A cabinet door held shut by magnets is opened with one hand, sometimes gloved, by a pull of up to 45 N. The handle stands upright on a flat aluminium face and is fixed from behind by two M4 x 10 cap screws, 128 mm apart, through a wall 1.5 mm thick. The flat strip allows feet up to 19 mm wide, and there is 100 mm of free room in front. It is wiped with water and detergent; 1,000 are made a year.

A bow bent from one stainless rod needs no joints or coating and wipes clean. An 8 mm rod is ample: 45 N at the middle of 128 mm gives at most 1,440 N·mm, and over a section modulus of 50 mm³ that is 29 MPa. It also leaves 2 mm of metal round an M4 thread.

The grip's centre line stands 32 mm from the door, which leaves 28 mm clear for gloved fingers. The bends have a centre-line radius of 12 mm, one and a half times the rod's diameter.

Each foot is straight for 20 mm. The M4 thread is 10 mm deep and takes the 8.5 mm of screw that passes the wall. Its core hole goes to 12.5 mm for the tap's lead and ends well before the bend. The rod is polished after bending.

The part in OpenSCAD (millimetres):

```openscad
// Handle. Its feet stand on y = 0.

$fn = 96;

handle_d = 8;
handle_centres = 128;
handle_out = 32;
handle_r = 12;
handle_thread = 4;  // M4
handle_tap = 10;
handle_core = 3.3;
handle_bore = 12.5;

end = handle_centres / 2;
eps = 0.01;

// A cylinder from y = start towards -y
module along_y(d, depth, start = 0) {
    translate([0, start, 0])
        rotate([90, 0, 0])
            cylinder(d = d, h = depth + start);
}

module bend() {
    rotate([90, 0, 90])
        translate([handle_r - handle_out, end - handle_r, 0])
            rotate([0, 0, 90])
                rotate_extrude(angle = 90)
                    translate([handle_r, 0])
                        circle(d = handle_d);
}

module bar() {
    grip = handle_centres - 2 * handle_r + 2 * eps;

    translate([0, -handle_out, -grip / 2])
        cylinder(d = handle_d, h = grip);

    for (side = [0, 1])
        mirror([0, 0, side]) {
            bend();
            translate([0, 0, end])
                along_y(handle_d, handle_out - handle_r + eps);
        }
}

difference() {
    bar();
    for (z = [-end, end])
        translate([0, 0, z]) {
            along_y(handle_thread, handle_tap, eps);
            along_y(handle_core, handle_bore, eps);
        }
}
```
